- Holds an encoder's lamp and circuit board over the rear bracket of a servo motor.
- Datum: the bracket's rear face and the shaft axis; z rearward, angles from x, y up.
- Bracket: a ring 31.0 mm inside, 2 high; M2 threads at radius 12.8, 0° and 180°; 2.5 mm dowels at radius 13, 120° and 305°, which also locate the board.
- To bridge: a bearing plate 20.6 mm across, with ears at 45° and 225° out to radius 13.9 and screw heads up to z 2.9.
- Turning: a hub 10 mm across on the axis; a glass disc 20.4 mm across, z 10 to 11.
- Lamp: 3.2 mm, with a 4.0 mm rim, 8.4 mm above the axis, shining rearward; two wires pass 12.2 mm above the axis, 1.1 mm to either side, in silicone sleeves 1.4 mm across that are pressed into the carrier.
- Board: underside at z 13.0 within 0.03; M2 screws at radius 12.8, 35°, 145° and 270°.
- Bracket about 110 °C; the board's parts stand 105 °C.
- 100,000 a year.

The bracket is hotter than the board may get, so the carrier is a heat barrier as well as a stand. PPS with 40 % glass conducts little and stays stiff at 110 °C.

A floor 2.2 mm thick sits on a skirt 30.8 mm across, which fits the bracket's ring with 0.1 mm all round. The floor starts at z 3.6, 0.7 mm above the screw heads. It has an 11 mm hole for the hub and a 3.3 mm hole for the lamp, whose rim rests underneath.

Three posts, 4.4 mm at the foot, carry the board. They pass the disc's edge at 0.4 mm. Moulding alone won't hold the board's height within 0.03 mm, so the posts are milled to length from the feet. The dowel holes are reamed to 2.55 mm. Curved walls between the posts screen off stray light; they and the dowels' guides end 0.8 mm below the board.

CAD program (OpenSCAD, mm):

```openscad
/* Encoder carrier. Here z counts from the motor's mounting face: the bracket's rear face, z 0 in the brief, is at 56.5. */

$fn = 96;
eps = 0.01;

ROOT_R = 0.6;
MOULD_DRAFT = 0.6;
M2 = 2;
PITCH = 0.4;
CLEAR = 2.4;
BLIND_THREAD = 4.6;  // blind M2 holes
BLIND_DRILL = 5.4;
BRACKET_END = 56.5;
CARRIER_D = 30.8;
CARRIER_SKIRT = 1.1;
CARRIER_WALL = 1.9;
CARRIER_FLOOR_Z = 60.1;
CARRIER_FLOOR_T = 2.2;
CARRIER_HOLE = 11;
POST_R = 12.8;
POST_D = 4.4;
POST_ANGLES = [35, 145, 270];
POST_PROUD = 0.8;
FOOT_ANGLES = [0, 180];
DOWEL_R = 13;
DOWEL_ANGLES = [120, 305];
DOWEL_D = 2.5;
DOWEL_PLAY = 0.05;
DOWEL_BOSS_Z = 58;
SCREEN_R = 13.9;
SCREENS = [[35, 110], [210, 120]];  // walls between the posts: start and sweep
BOARD_Z = 69.5;
TRACK_R = 8.4;  // code tracks, lamp and sensor lie this far above the shaft
LAMP_SEAT_D = 3.3;
LAMP_LEAD_X = 1.1;
LAMP_WIRE_Y = 12.2;
WIRE_WAY = 1.2;

function polar(radius, angle) = [radius * cos(angle), radius * sin(angle)];

CARRIER_FLOOR_TOP = CARRIER_FLOOR_Z + CARRIER_FLOOR_T;
CARRIER_SCREWS = [for (a = FOOT_ANGLES) polar(POST_R, a)];
POSTS = [for (a = POST_ANGLES) polar(POST_R, a)];
DOWELS = [for (a = DOWEL_ANGLES) polar(DOWEL_R, a)];
LAMP_WIRES = [for (side = [-1, 1]) [side * LAMP_LEAD_X, LAMP_WIRE_Y]];

// A section (x, z) of the given width at z_from, narrowing by the draft angle
// up or down to z_to; root lengthens it backwards from z_from.
module drafted_section(width, z_from, z_to, root = 0) {
    z_root = z_from - sign(z_to - z_from) * root;
    wide = width / 2 + root * tan(MOULD_DRAFT);
    narrow = width / 2 - abs(z_to - z_from) * tan(MOULD_DRAFT);
    polygon([[-wide, z_root], [wide, z_root], [narrow, z_to], [-narrow, z_to]]);
}

module drafted_disc(d, z_from, z_to, root = 0) {
    rotate_extrude()
        intersection() {
            drafted_section(d, z_from, z_to, root);
            square([d, 2 * BOARD_Z]);
        }
}

// The hollow under the floor, rounded at its far end
module skirt_hollow() {
    d = CARRIER_D - 2 * CARRIER_SKIRT;
    rotate_extrude()
        intersection() {
            offset(r = ROOT_R) offset(delta = -ROOT_R)
                drafted_section(d, BRACKET_END, CARRIER_FLOOR_Z, root = 2 * ROOT_R);
            square([d, 2 * BOARD_Z]);
        }
}

module screen(start, sweep) {
    z_to = BOARD_Z - POST_PROUD;
    rotate([0, 0, start])
        rotate_extrude(angle = sweep)
            translate([SCREEN_R, 0])
                drafted_section(CARRIER_WALL, CARRIER_FLOOR_TOP, z_to, eps);
    for (a = [start, start + sweep])
        rotate([0, 0, a])
            translate([SCREEN_R, 0, 0])
                drafted_disc(CARRIER_WALL, CARRIER_FLOOR_TOP, z_to, eps);
}

// A blind thread below z = 0, with the tap drill's run-on and point.
module tapped_hole(d, thread, drill) {
    core = (d - PITCH) / 2;
    rotate_extrude()
        polygon([
            [0, eps], [0, -drill - core * tan(31)], [core, -drill],
            [core, -thread], [d / 2, -thread], [d / 2, eps]
        ]);
}

module through_hole(d, at = [0, 0]) {
    translate([at[0], at[1], BRACKET_END - 1])
        cylinder(d = d, h = BOARD_Z - BRACKET_END + 2);
}

// Of plastic, so that the board stays under 95 C on a bracket of 110.
module carrier_moulding() {
    // a floor on a skirt, which bridges the bearing retainer
    difference() {
        drafted_disc(CARRIER_D, BRACKET_END, CARRIER_FLOOR_TOP);
        skirt_hollow();
    }
    // feet under the screws, and bosses round the dowels
    for (at = CARRIER_SCREWS)
        translate(at) drafted_disc(POST_D, CARRIER_FLOOR_Z, BRACKET_END, eps);
    for (at = DOWELS)
        translate(at) drafted_disc(POST_D, CARRIER_FLOOR_Z, DOWEL_BOSS_Z, eps);
    // posts for the board, guides of the dowels, and screens against stray light
    for (at = POSTS)
        translate(at) drafted_disc(POST_D, CARRIER_FLOOR_TOP, BOARD_Z, eps);
    for (at = DOWELS)
        translate(at) drafted_disc(POST_D, CARRIER_FLOOR_TOP, BOARD_Z - POST_PROUD, eps);
    for (arc = SCREENS)
        screen(arc[0], arc[1]);
}

difference() {
    carrier_moulding();
    // ways of the hub, the lamp, its wires, the screws and the dowels; threads for the board
    through_hole(CARRIER_HOLE);
    through_hole(LAMP_SEAT_D, [0, TRACK_R]);
    for (at = LAMP_WIRES) through_hole(WIRE_WAY, at);
    for (at = CARRIER_SCREWS) through_hole(CLEAR, at);
    for (at = DOWELS) through_hole(DOWEL_D + DOWEL_PLAY, at);
    for (at = POSTS)
        translate([at[0], at[1], BOARD_Z])
            tapped_hole(M2, BLIND_THREAD, BLIND_DRILL);
}
```
